A wafer robot's connector panel has a spare opening for a second connector. This piece closes it until someone needs it.

- The opening is 49 x 16 mm with 3.5 mm corners. All positions are from its centre.
- The panel has M2.5 threads at (±28, ±5.5).
- The panel's hood leaves a space 67 mm wide. The connector below reaches up to 13.5 mm under the centre, and the hood's top is 16 mm above it.
- No load beyond a push with a finger.
- It shows on the outside of a black machine in a cleanroom, and technicians touch it.
- 150 a year.

This is a flat cover, so it is cut by laser from 5052-H32 sheet, 1.5 mm thick, which stays flat between its screws. No bend or tool is needed.

At 64 x 20 mm it laps the opening by 7.5 mm at each end, where the screws are, and by 2 mm above and below. It leaves 1.5 mm to the hood on each side and 3.5 mm to the connector below. Four 2.9 mm holes match the panel's threads and leave 2.5 mm of metal to the ends.

The corners have a 2 mm radius. Tumbling takes the sharpness off the laser's edges before the plate is anodised black, so it neither cuts fingers nor sheds burrs.

CAD program (CadQuery, mm):

```python
"""Blanking plate."""

import cadquery as cq


def grid(xs, ys):
    return [(x, y) for x in xs for y in ys]


CLEAR = {2: 2.4, 2.5: 2.9, 3: 3.4, 4: 4.5, 5: 5.5, 6: 6.6}
BLANK_SIZE = (64, 20, 1.5)
BLANK_SCREWS = grid((-28, 28), (-5.5, 5.5))


def make_blanking_plate():
    return (
        cq.Workplane("XY")
        .box(*BLANK_SIZE, centered=(True, True, False))
        .edges("|Z")
        .fillet(2)
        .faces(">Z")
        .workplane(origin=(0, 0, 0))
        .pushPoints(BLANK_SCREWS)
        .hole(CLEAR[2.5])
    )


result = make_blanking_plate()
```
